Loose M4 x 16 screws lie in a hopper in front of a step lift. This part is the hopper's floor and must bring every last screw to the lowest step by gravity.

Datum: the upper front edge of the lowest fixed step.
- The step's top is 10 mm deep and falls away from that edge toward the back.
- A moving step rises close behind it, about 10 mm from the edge, and must stay free.
- The hopper's front wall, 1.5 mm stainless 304, has its inside face 63.8 mm in front of the edge. It starts 12 mm above the edge and goes up well past the fill.
- Side walls are 90 mm apart.
- Load: 40 N of screws, dry.
- Quantity: 300 a year.

Dry screws slide on steel once the slope beats the friction. At 30° the tangent is 0.58, well above the 0.3 or so that I expect. A slope of 45° would be surer, but it would cost almost 80 cm³ of hopper.

The floor is one piece of 1.5 mm stainless 304, laser cut and bent once. Its lower end rests on the step's edge and laps 3 mm over it, so no gap is left for a shank, and the moving step stays more than 7 mm away. At the front it turns up into a 16 mm lip that lies flat on the wall and is spot welded there, steel to like steel.

It is 89 mm wide, which leaves 0.5 mm at each side. Strength doesn't decide the thickness: 40 N spread over the 76 mm slope gives only about 11 MPa.

The part in OpenSCAD (millimetres):

```openscad
// Hopper floor. Lies on the crest of the lowest fixed step; its lip is spot welded to the front wall.

$fn = 96;

SHEET_T = 1.5;  // stainless sheet; the bend has an inside radius of one thickness
LEAN = 15;
LIFT_Y = 26.2;
STEP_W = 90;
STEPS = 3;
STEP_T = 10;
STEP_GAP = 0.5;
RISE = 60;
STEP_PITCH = STEP_T + STEP_GAP;
BAR_W = STEP_W - 2 * STEP_GAP;
HOPPER_FRONT = -145;
FLOOR_SLOPE = 30;
FLOOR_LAP = 3;
FLOOR_LIP = 16;

// crest of the lowest fixed step, on the leaning lift
HOPPER_FLOOR_Y = LIFT_Y - 2 * STEPS * STEP_PITCH * cos(LEAN) - STEPS * RISE * sin(LEAN);

half = SHEET_T / 2;
low = [FLOOR_LAP * cos(FLOOR_SLOPE) + half * sin(FLOOR_SLOPE),
       half * cos(FLOOR_SLOPE) - FLOOR_LAP * sin(FLOOR_SLOPE)];
front = HOPPER_FRONT + half - HOPPER_FLOOR_Y;
high = low[1] + (low[0] - front) * tan(FLOOR_SLOPE);

// Points of an arc about a centre, from one angle to another.
function arc(centre, r, from, to) =
    let (n = ceil($fn * abs(to - from) / 360))
    [for (i = [0 : n]) let (a = from + (to - from) * i / n) centre + r * [cos(a), sin(a)]];

// The section of the sheet: the sloping floor, the bend and the upright lip.
module section() {
    turn = 90 - FLOOR_SLOPE;
    bend_r = SHEET_T + half;  // to the middle of the sheet
    bend = [front + bend_r, high + bend_r * tan(turn / 2)];
    across = half * [sin(FLOOR_SLOPE), cos(FLOOR_SLOPE)];

    polygon(concat(
        [low - across],
        arc(bend, 2 * SHEET_T, 180 + turn, 180),
        [[front - half, high + FLOOR_LIP], [front + half, high + FLOOR_LIP]],
        arc(bend, SHEET_T, 180, 180 + turn),
        [low + across]
    ));
}

rotate([90, 0, 90])
    linear_extrude(height = BAR_W, center = true)
        section();
```
